An air lance on a robot has nozzle blocks that stand above a milled yoke. Each block needs an upright that carries it and also brings it its air. This part is that upright.

Requirements, with heights from the yoke's top face:

- Yoke: round seat 14 mm across and 10 mm deep, with an 8 mm air way in its floor.
- Nozzle block: the same seat in its underside, which stands at 126 mm.
- Both joints are bonded and sealed with retaining compound, at 0.05 mm of play on the diameter.
- A bought cross clamp for 16 mm rod grips the upright at 62 mm with a set screw.
- Air: 6 bar, 250 l/min.
- Hot mist outside, and quick robot moves.
- Two to a lance, 600 a year.

One tube can be both post and pipe. The clamp fixes the outside at 16 mm, and I bore it 8 mm to match the air ways, so it doesn't throttle the flow. That leaves a 4 mm wall, which also stands up to the clamp's set screw.

Both ends are turned down to 13.95 mm for the bonded seats. The shoulders are 126 mm apart and set the block's height. The ends are 9.5 mm long in 10 mm seats, so the shoulders meet their faces before the ends touch bottom.

Air at 6 bar pushes the joint apart with 0.6 × 154 mm² = 92 N. Over roughly 400 mm² of bonded surface that is 0.23 MPa, very little for a retaining compound. Under the seat the wall is still 3 mm.

I use 6061-T6, since the robot carries all of this at arm's length.

The model, in build123d:

```python
"""Riser. It stands along z, with z = 0 on the floor of the yoke's seat: the yoke's top face is at z = 10.
YOKE_TOP and BLOCK_LOW count from the yoke's own origin, 20 below its top face."""

import math
from collections import namedtuple
from build123d import *

Side = namedtuple("Side", "name plane cuts")  # all that is machined from one direction; heights count from the plane
Skim = namedtuple("Skim", "name z span")  # an open flat face
Pocket = namedtuple("Pocket", "name outline top floor")
Rim = namedtuple("Rim", "name outline top floor width")  # the metal round an outline is taken away
BackFace = namedtuple("BackFace", "name outline z width cutter")  # a seat that is reached through its bore
SideFace = namedtuple("SideFace", "name points top floor")  # a tall upright face from one point to the other, with the metal on its right
Bore = namedtuple("Bore", "name d top floor at cored lead", defaults=((0, 0), 0, 0.5))  # a seat, with its lead-in
Holes = namedtuple("Holes", "name d points top depth through countersink", defaults=(True, 0))
Sinks = namedtuple("Sinks", "name d points top floor")
Taps = namedtuple("Taps", "name d points top depth through", defaults=(False,))
Reams = namedtuple("Reams", "name d points top depth through", defaults=(False,))
Break = namedtuple("Break", "name outline z opening", defaults=(False,))  # the edge of an outline, or of an opening, is chamfered
Keyseat = namedtuple("Keyseat", "name at top floor")  # for a parallel key that lies along x
PIPE = 9.73  # G1/8, for all air ports
PITCH = {3: 0.5, 4: 0.7, 5: 0.8, 6: 1, 8: 1.25, 10: 1.5, 16: 2, PIPE: 0.907}
TAP_DRILL = {3: 2.5, 4: 3.3, 5: 4.2, 6: 5, 8: 6.8, 10: 8.5, 16: 14, PIPE: 8.8}
TIGHT = 0.01
EDGE_BREAK = 0.5  # on cut edges that a hand meets
CENTRE = [(0, 0)]


def frame(x0, y0, x1, y1, r):
    return [(x0 + r, y0 + r, r), (x1 - r, y0 + r, r), (x1 - r, y1 - r, r), (x0 + r, y1 - r, r)]


def course(outline, inset=0):
    """The arcs (start, end, centre, radius) of an outline drawn in by inset; straight lines lie between them."""
    rounds = [(x, y, r - inset) for x, y, r in outline]
    normals = [math.atan2(b[1] - a[1], b[0] - a[0]) - math.acos((a[2] - b[2]) / math.dist(a[:2], b[:2])) for a, b in zip(rounds, rounds[1:] + rounds[:1])]
    return [(*((x + r * math.cos(n), y + r * math.sin(n)) for n in (normals[k - 1], normals[k])), (x, y), r) for k, (x, y, r) in enumerate(rounds)]


def facing(way, origin, x_dir):
    ways = {"+X": (1, 0, 0), "-X": (-1, 0, 0), "+Y": (0, 1, 0), "-Y": (0, -1, 0), "+Z": (0, 0, 1), "-Z": (0, 0, -1)}
    return Plane(origin, ways[x_dir], ways[way])


FOREARM = 700
Motor = namedtuple("Motor", "square body flange spigot pilot pcd screw shaft shaft_length key length plug seal cord shaft_seal", defaults=(0,))
WRIST_MOTOR = Motor(60, 60, 7, 50, 3, 70, 5, 14, 30, 5, 146, 12, 54, 1.5)
SHAFT_BEARING_X = 228
APEX = {"A5": -134, "A6": -99}  # where the lay shafts cross the forearm's axis
SEAL_TRACK = 13
STEADY_X = -78.5  # a small bearing carries the inner shaft beyond its gear
SHAFT_KEY, KEY_LENGTH, KEY_SEAT = 3, 12, 1.8  # DIN 6885 A
Pulley = namedtuple("Pulley", "teeth bore hub width key screw")
PULLEYS = {"Motor pulley 4": Pulley(28, 14, 29, 18, WRIST_MOTOR.key, 4), "Motor pulley 5": Pulley(28, 14, 8, 12, WRIST_MOTOR.key, 4),
           "Shaft pulley 4": Pulley(28, 24, 8, 18, SHAFT_KEY, 4), "Shaft pulley 5": Pulley(28, 15, 8, 12, SHAFT_KEY, 4),
           "Wrist pulley": Pulley(20, 10, 6, 10, SHAFT_KEY, 3)}
WRIST_PULLEY_Z = 60.5
LAY_END = WRIST_PULLEY_Z + PULLEYS["Wrist pulley"].hub + PULLEYS["Wrist pulley"].width
MITRES, SHIM = {8: (8, 20, 39), 10: (10, 22, 29), 15: (15, 26, 35)}, 1  # bore, hub, mounting distance; each gear thrusts on a bearing through a shim, which is chosen for the backlash
NEEDLE_D = 12
NEEDLE_WIDTH = 10
THRUST_WIDTH = 5
MIDDLE_REAR, MIDDLE_FRONT = 146, FOREARM + APEX["A6"] - MITRES[8][2] - SHIM - THRUST_WIDTH
Shaft = namedtuple("Shaft", "steps bore keys seats tracks", defaults=((), ()))  # steps, seats of needle bearings from an end, ground tracks of seals: (diameter, from, to); keys: (diameter, middle)
CUP_TRACK = (SEAL_TRACK, 39, 46)
CUP_STEPS = [(10 + TIGHT, 11, 38), (SEAL_TRACK - 0.8, 38, 38), CUP_TRACK, (14, 47, 50)]  # a cone leads the seal's lip onto its track
SHAFTS = {"Outer shaft": Shaft([(24, 175, 201), (24.8, 201, SHAFT_BEARING_X - 1), (25 + TIGHT, SHAFT_BEARING_X, 240), (26, 240, 456), (25, 456, 486)], 18, [(24, 193), (25, 464)]),
          "Middle shaft": Shaft([(15 + TIGHT, MIDDLE_REAR, 174), (16, 174, 508), (15 + TIGHT, 508, MIDDLE_FRONT)], 9, [(15, 167), (15, 539)],
                                [(NEEDLE_D, MIDDLE_REAR, MIDDLE_REAR + NEEDLE_WIDTH), (NEEDLE_D, MIDDLE_FRONT, MIDDLE_FRONT - NEEDLE_WIDTH)]),
          "Inner shaft": Shaft([(8, 130, FOREARM + STEADY_X), (6 + TIGHT / 2, FOREARM + STEADY_X, FOREARM + STEADY_X + 5)], 0, [(8, 138), (8, 577)]),
          "Lay shaft": Shaft([*CUP_STEPS, (10 + TIGHT, 50, LAY_END)], 0, [(10, 22), (10, 67)], tracks=[CUP_TRACK]),
          "Flange shaft": Shaft([*CUP_STEPS, (10 + TIGHT, 50, 95)], 0, [(10, 22), (10, 86)], tracks=[CUP_TRACK])}


def key_outline(x=0, y=0):
    return [(x + side * (KEY_LENGTH - SHAFT_KEY) / 2, y, SHAFT_KEY / 2) for side in (-1, 1)]


def shaft_sides(shaft):
    return [Side("keyseats", facing("+X", (0, 0, 0), "+Z"), [Keyseat("keyseat", (z, 0), d / 2, d / 2 - KEY_SEAT) for d, z in shaft.keys])]


YOKE_TOP = 20
RISERS, RISER_D, RISER_BORE, RISER_SEAT, BLOCK_LOW = (248, 388), 16, 8, 10, 146
BOND = 0.05  # play for the retaining compound that holds and seals risers and top stay
RISER_LENGTH = BLOCK_LOW - YOKE_TOP + 2 * RISER_SEAT
BLOCK_FROM = -14
BLOCK_TO = 36
STAY_D = 14
STAY_SEAT = 8
STAY_LENGTH, TOP_STAY_LENGTH = 190, RISERS[1] - RISERS[0] + BLOCK_FROM - BLOCK_TO + 2 * STAY_SEAT
SHAFTS |= {"Stay": Shaft([(STAY_D, 0, STAY_LENGTH)], 0, []),
           **{name: Shaft([(d - 2 - BOND, 0.5, seat), (d, seat, length - seat), (d - 2 - BOND, length - seat, length - 0.5)], bore, [])
              for name, d, bore, seat, length in (("Riser", RISER_D, RISER_BORE, RISER_SEAT, RISER_LENGTH), ("Top stay", STAY_D, 0, STAY_SEAT, TOP_STAY_LENGTH))}}
CUT = Mode.SUBTRACT


def wire(outline, inset=0):
    if len(outline) == 1:
        x, y, r = outline[0]
        return Wire.make_circle(r - inset, Plane((x, y, 0)))
    arcs, edges = course(outline, inset), []
    for (_, last, _, _), (start, end, _, _) in zip(arcs[-1:] + arcs[:-1], arcs):
        edges += [Edge.make_line(last, start), Edge.make_tangent_arc(start, Vector(start) - Vector(last), end)]
    return Wire(edges)


def slab(plane, outline, start, end, draft=0, edge=0, inset=0):
    """An outline drawn from one height to another; it narrows by the draft, and its far edge is rounded."""
    way = plane.z_dir * math.copysign(1, end - start)
    face = plane.offset(start) * Face(wire(outline, inset))
    face = face if face.normal_at().dot(way) > 0 else -face
    solid = Solid.extrude_taper(face, face.normal_at() * abs(end - start), draft) if draft else Solid.extrude(face, way * abs(end - start))
    return round_end(solid, way, edge) if edge else solid


def round_end(solid, way, radius):
    return solid.fillet(radius, solid.faces().filter_by(Axis((0, 0, 0), way)).sort_by(Axis((0, 0, 0), way))[-1].edges())


def turned(profile, plane=Plane.XY, mode=Mode.ADD):
    """A closed profile of (radius, height) or (radius, height, fillet) revolved about the plane's normal."""
    face = Face(Wire.make_polygon([(p[0], 0, p[1]) for p in profile]))
    for r, z, radius in (p for p in profile if len(p) == 3):
        face = face.fillet_2d(radius, [face.vertices().sort_by_distance((r, 0, z))[0]])
    add(plane * Solid.revolve(face, 360, Axis.Z), mode=mode)


def rod(d, start, end, plane=Plane.XY, points=CENTRE, mode=Mode.ADD):
    add([plane * Pos(x, y, min(start, end)) * Solid.make_cylinder(d / 2, abs(end - start)) for x, y in points], mode=mode)


def drilling(cut):
    """Diameter of a hole's drill, the depth of its full diameter, and the length of its 118 degree point."""
    if isinstance(cut, Taps):
        d, depth = TAP_DRILL[cut.d], cut.depth + (3.6 if cut.through else 2.5) * PITCH[cut.d]
    elif isinstance(cut, Reams):
        d, depth = cut.d - 0.2, cut.depth + (1.5 if cut.through else 0.5)
    else:
        d, depth = cut.d, cut.depth + 0.2 * cut.through
    return d, depth, d / 2 / math.tan(math.radians(59))


def room_of(cut):
    """The solids that a machining feature takes away."""
    spun = lambda profile: Solid.revolve(Face(Wire.make_polygon([(r, 0, z) for r, z in profile])), 360, Axis.Z)
    if isinstance(cut, Skim):
        return [slab(Plane.XY, frame(*cut.span, 1), cut.z, cut.z + 12)]
    if isinstance(cut, Pocket):
        return [slab(Plane.XY, cut.outline, cut.floor, cut.top + 1)]
    if isinstance(cut, Keyseat):
        return [slab(Plane.XY, key_outline(*cut.at), cut.floor, cut.top + 1)]
    if isinstance(cut, BackFace):
        return [slab(Plane.XY, cut.outline, cut.z, cut.z - cut.width)]
    if isinstance(cut, SideFace):
        a, b = (Vector(*p, cut.floor) for p in cut.points)
        return [Solid.make_box((b - a).length, 12, cut.top - cut.floor, Plane(a, b - a, (0, 0, 1)))]
    if isinstance(cut, Break):
        low, high = cut.z - EDGE_BREAK, cut.z + EDGE_BREAK
        if cut.opening:
            return [slab(Plane.XY, cut.outline, high, low - EDGE_BREAK, 45, inset=-2 * EDGE_BREAK)]
        return [slab(Plane.XY, cut.outline, low - EDGE_BREAK, cut.z, inset=-2 * EDGE_BREAK) - slab(Plane.XY, cut.outline, low - EDGE_BREAK, high, 45, inset=-EDGE_BREAK)]
    if isinstance(cut, Rim):
        return [slab(Plane.XY, [(0, 0, 1000)], cut.floor, cut.top) - slab(Plane.XY, cut.outline, cut.floor, cut.top)]
    r = cut.d / 2
    if isinstance(cut, Bore):
        mouth = [(r, cut.top - cut.lead), (r + cut.lead, cut.top), (0, cut.top)] if cut.lead else [(r, cut.top), (0, cut.top)]
        return [Pos(*cut.at) * spun([(0, cut.floor), (r, cut.floor), *mouth])]
    if isinstance(cut, Sinks):
        profile = [(0, 0), (r, 0), (r, cut.floor - cut.top), (0, cut.floor - cut.top)]
    else:
        d, depth, point = drilling(cut)
        sized = cut.depth + cut.through * (2 * PITCH[cut.d] if isinstance(cut, Taps) else 1)
        step = [] if isinstance(cut, Holes) else [(r, -sized), (d / 2, -sized)]
        sunk = getattr(cut, "countersink", 0) / 2
        mouth = [(sunk + 1, 1), (r, r - sunk)] if sunk else [(r, 1)]
        profile = [(0, 1), *mouth, *step, (d / 2, -depth), (0, -depth - point)]
    hole = spun(profile)
    return [Pos(x, y, cut.top) * hole for x, y in cut.points]


def machine(sides):
    for side in sides:
        for cut in side.cuts:
            add([side.plane * solid for solid in room_of(cut)], mode=CUT)


def shaft_profile(shaft):
    """Radius and height along a shaft's outside, with a lead-in at both ends."""
    points = [(d / 2, z) for d, start, end in shaft.steps for z in sorted({start, end})]
    (r0, z0), (r1, z1) = points[0], points[-1]
    return [(r0 - 0.5, z0), (r0, z0 + 0.5), *points[1:-1], (r1, z1 - 0.5), (r1 - 0.5, z1)]


name = "Riser"
sides = ()

size = SHAFTS[name]
outside = shaft_profile(size)
with BuildPart() as p:
    turned([(size.bore / 2, outside[0][1]), *outside, (size.bore / 2, outside[-1][1])])
    for seat in size.seats:
        rod(*seat, mode=CUT)
    machine([*shaft_sides(size), *sides])

result = p.part
```
